This is the side plate of a 75 mm mecanum wheel, 34 mm wide. Two identical plates, one turned over, hold ten free rollers between them.

Take the wheel's centre as datum. The roller axes lie at 31.25 mm radius, 36° apart, at 45° to the wheel's axis. Each roller turns on a fixed sleeve 32 mm long, centred on the wheel's mid-plane and clamped by an M2 screw through both plates. Seen from outside, the supports reach clockwise.

The hub between the plates is 31 mm long and 30 across. At each end it has a 16 mm spigot, 1.3 high, with a keyway 3 mm wide, and three M3 screws pass through on a 23 mm circle, one of them opposite the keyway. The motor coupling's 13.95 mm pilot runs through one plate into the hub's bore. The sleeves must slip in before anything is tightened.

Nothing may pass 37 mm radius, or it touches the floor. One roller can see 100 N. We use 2,400 a year.

Each roller needs a small face square to its own axis, 16 mm from the roller's middle. I cut a flat 1.5 mm plate by laser and bend ten fingers 45° inward to make those faces. 5052-H32 takes a 1.5 mm inside radius at this thickness.

A 2.2 mm slit with a round end runs under each finger, so it bends without dragging the web along. The finger is 7.4 mm wide and narrows to a 2.7 mm radius round its 2.2 mm hole. The tip stays at 36.2 mm radius, clear of the floor.

The bore is 16.2 mm for the spigot. A tongue 2.8 mm wide enters the 3 mm keyway, so fingers and screw holes line up in one way only. Its 0.2 mm play lets the two plates turn apart and opens the fingers by about half a millimetre for the sleeves.

The neck beside the slit is the weak place, 5.2 mm across. With 100 N on one finger it bends to about 143 MPa in the plane of the web. The hole also lies 4.4 mm inboard of the web, which adds about 133 MPa of bending across the sheet, with twist on top. That makes 276 MPa, and 5052-H32 yields at about 190, so the plate as drawn misses the 100 N. It must be 2 mm thick, bent to a 2 mm inside radius, and the hub 30 mm long, which brings the 276 down to about 177 MPa. The clamped sleeve takes some of this, but I haven't worked out how much, and the twist isn't in the sum, so the thicker plate still needs a load test before the first batch.

The model, in CadQuery:

```python
"""Wheel plate right. Its fingers point clockwise, seen from outside. Both plates of a wheel are alike."""

import math
import cadquery as cq

wheel_d = 75
wheel_w, roller_count, roller_angle = 34, 10, 45
roller_d = 12.5
roller_r = (wheel_d - roller_d) / 2
spindle_len = 32
plate_t, plate_bend_r, plate_bore = 1.5, 1.5, 16.2
slit_y, slit_w, slit_x = 24.4, 2.2, 4.3  # the slit under each finger
finger_top, finger_tip_r, finger_hole = 34, 2.7, 2.2
bolt_circle, bolt_count = 23, 3
key_w = 3
key_play = 0.2
key_r = 7.1
m3_clear = 3.4

bolt_spots = [(bolt_circle / 2 * math.sin(k * math.tau / bolt_count), bolt_circle / 2 * math.cos(k * math.tau / bolt_count)) for k in range(bolt_count)]
lean = math.radians(roller_angle)
tab_face = spindle_len / 2 + plate_t
bend_setback = (plate_bend_r + plate_t) * math.tan(lean / 2)
bend_corner = (tab_face - wheel_w / 2 * math.cos(lean)) / math.sin(lean)
bend_x = bend_corner - bend_setback
tab_len = (tab_face * math.sin(lean) - bend_corner) / math.cos(lean) - bend_setback  # from the end of the bend to the hole
finger_low = slit_y + slit_w
finger_step = 360 / roller_count
finger_heel = (finger_top * math.cos(math.radians(finger_step)) - slit_y) / math.sin(math.radians(finger_step))
inner = wheel_w / 2 - plate_t


def plate_web(reach):
    """The flat middle of a wheel plate, with its fingers cut off at x = reach."""

    def turned(x, y, k):
        a = math.radians(-k * finger_step)
        return x * math.cos(a) - y * math.sin(a), x * math.sin(a) + y * math.cos(a)

    flat = cq.Workplane("XY", origin=(0, 0, inner))
    web = flat.moveTo(*turned(slit_x, slit_y, -1))
    for k in range(roller_count):
        web = (
            web.lineTo(*turned(finger_heel, finger_top, k))
            .lineTo(*turned(reach, finger_top, k))
            .lineTo(*turned(reach, finger_low, k))
            .lineTo(*turned(slit_x, finger_low, k))
            .threePointArc(turned(slit_x - slit_w / 2, slit_y + slit_w / 2, k), turned(slit_x, slit_y, k))
        )
    web = web.close().extrude(plate_t)

    key = flat.center(0, -key_r - plate_bore / 4).rect(key_w - key_play, plate_bore / 2).extrude(plate_t)
    bore = flat.circle(plate_bore / 2).extrude(plate_t).cut(key)
    bolts = flat.pushPoints(bolt_spots).circle(m3_clear / 2).extrude(plate_t)
    return web.cut(bore).cut(bolts)


def plate_tab():
    """The end of a finger, from the end of its bend at x = bend_x, still flat."""

    def touch(y, side):
        ray_x, ray_y = -tab_len, y - roller_r
        a = math.atan2(ray_y, ray_x) + side * math.acos(finger_tip_r / math.hypot(ray_x, ray_y))
        return tab_len + finger_tip_r * math.cos(a), roller_r + finger_tip_r * math.sin(a)

    return (
        cq.Workplane("XY", origin=(bend_x, 0, inner))
        .moveTo(*touch(finger_top, -1))
        .lineTo(0, finger_top)
        .lineTo(0, finger_low)
        .lineTo(*touch(finger_low, 1))
        .threePointArc((tab_len + finger_tip_r, roller_r), touch(finger_top, -1))
        .close()
        .moveTo(tab_len, roller_r)
        .circle(finger_hole / 2)
        .extrude(plate_t)
    )


bend_z = inner - plate_bend_r
finger = (
    cq.Workplane("YZ", origin=(bend_x, 0, 0))
    .center((finger_low + finger_top) / 2, inner + plate_t / 2)
    .rect(finger_top - finger_low, plate_t)
    .revolve(roller_angle, (0, -plate_bend_r - plate_t / 2), (1, -plate_bend_r - plate_t / 2))
    .union(plate_tab().rotate((bend_x, 0, bend_z), (bend_x, 1, bend_z), roller_angle))
)

plate = plate_web(bend_x)
for k in range(roller_count):
    plate = plate.union(finger.rotate((0, 0, 0), (0, 0, 1), k * finger_step))

result = plate
```
